Outside air for a dock's cooler runs through a plastic duct between two metal side frames. At each end a seal must keep that air, and the rain it brings, out of the electronics. Heights are measured down from the deck that covers the duct, widths from its centre plane.

- Frame window: at most 162 mm wide, from 3 to 79 mm down.
- Duct end: 174 mm wide, underside 83.5 mm down; its opening is 164 mm wide and ends 72 mm down.
- Gap between duct and frame: 5 mm at the deck, 5.9 mm at the duct's underside, because the duct is drafted.
- Deck edge: bent upward along the frame, with an outer radius of 4 mm.
- The seal is fixed to the frame before the frame is pushed against the duct.
- −20 to 40 °C, damp; 20,000 a year.

The gap is uneven, so the seal has to be soft: closed-cell foam, which does not soak up the rain, 8 mm thick when free. It is squeezed by 3 mm at the deck and still by 2.1 mm at the duct's underside.

A flat U is enough, since the deck closes the top, except at its bend. There the legs end 4 mm too low at the frame, and the foam alone would leave a hole of 3.4 mm² over each leg into the electronics. Longer legs would not cure this: 3 mm up, the bend leaves only 0.1 mm between deck and frame, and 8 mm of foam crushed in there would hold the two apart. Instead, a 3 mm thick bead of neutral-cure silicone is laid along the top of each leg, against the frame, just before the frame is pushed on. Its section of 7 mm² is twice the hole's, so the bend presses it full. The U's inner edge follows the largest frame window, 162 mm wide and 79 mm down, so it does not narrow the air's way. The legs are 13 mm wide and the foot 13.5 mm. That reaches 7 mm past the duct's sides and 9 mm below it, which forgives a badly placed seal and leaves width for adhesive on the frame.

With one thickness and a plain outline, a steel-rule die cuts it from sheet, and the same piece fits both ends.

CAD program (FreeCAD, mm):

```python
"""Duct seal."""

import FreeCAD as App
import Part
from FreeCAD import Vector

GRILLE_H = 76
GRILLE_Z = 156
DECK_Z = 197
DUCT_Y = 85
DUCT_Z = 115.5
DUCT_SEAL_T = 8


def both_sides(points):
    """Half an outline, completed by its mirror image."""
    return [*points, *((-u, v) for u, v in reversed(points) if u)]


def make_duct_seal():
    """Between the duct's end and the side frame, round the air window. A bead of silicone over each leg fills the deck's bend.

    x is measured from the duct's centre plane and y upward, with the deck's underside at y = DECK_Z; z is the thickness.
    """
    points = both_sides([(DUCT_Y + 9, DUCT_Z - 11), (DUCT_Y + 9, DECK_Z), (DUCT_Y - 4, DECK_Z), (DUCT_Y - 4, GRILLE_Z - GRILLE_H / 2)])
    corners = [Vector(x, y, 0) for x, y in points]
    seal = Part.Face(Part.makePolygon(corners + corners[:1])).extrude(Vector(0, 0, DUCT_SEAL_T))
    upright = [e for e in seal.Edges if e.BoundBox.ZLength > DUCT_SEAL_T / 2]
    return seal.makeFillet(1, upright)


result = make_duct_seal()
Part.show(result)
```
